Please draw the retainer for a pair of ball bearings on a fixed axle.

The axle is 20 mm in diameter, and its end stands 0.2 mm proud of the outer bearing. An M10 cap screw with a 16 mm head clamps the axle through a hole that lies 2 mm off the axle's centre. The retainer goes under that head.

It must keep the inner ring, 20 to 27 mm in diameter, from sliding off. It must never touch the seal or the outer ring beyond, which turn. Side load from the belt is small, about 100 N. The screw is tightened fully. 600 a year, two on each machine.

The retainer has to be centred on the axle, but the screw that holds it is not. A standard round washer would sit 2 mm to one side, and one wide enough to cover the ring would rub on the seal there.

So the hole is 2 mm off centre in a 26 mm disc. The rim reaches 3 mm over the inner ring all round. The 11 mm hole gives the M10 screw 0.5 mm of play, so the disc is centred on the axle by hand before the screw is tightened.

The disc clamps on the axle's end, so the screw's force does not pass through the bearings, and their 0.2 mm of play remains. At 3.04 mm thick it is stiff enough for 100 N on a 3 mm overhang. Mild steel is laser cut in one pass, tumbled and zinc plated.

The model, in CadQuery:

```python
"""Axle washer."""

import cadquery as cq

STRAP = 3.04
ECCENTRIC = 2
CLEARANCE = {3: 3.4, 4: 4.5, 5: 5.5, 6: 6.6, 8: 9, 10: 11}

outside = 26
bore = CLEARANCE[10]
offset = ECCENTRIC

result = (
    cq.Workplane("XY")
    .circle(outside / 2)
    .moveTo(offset, 0)
    .circle(bore / 2)
    .extrude(STRAP)
)
```
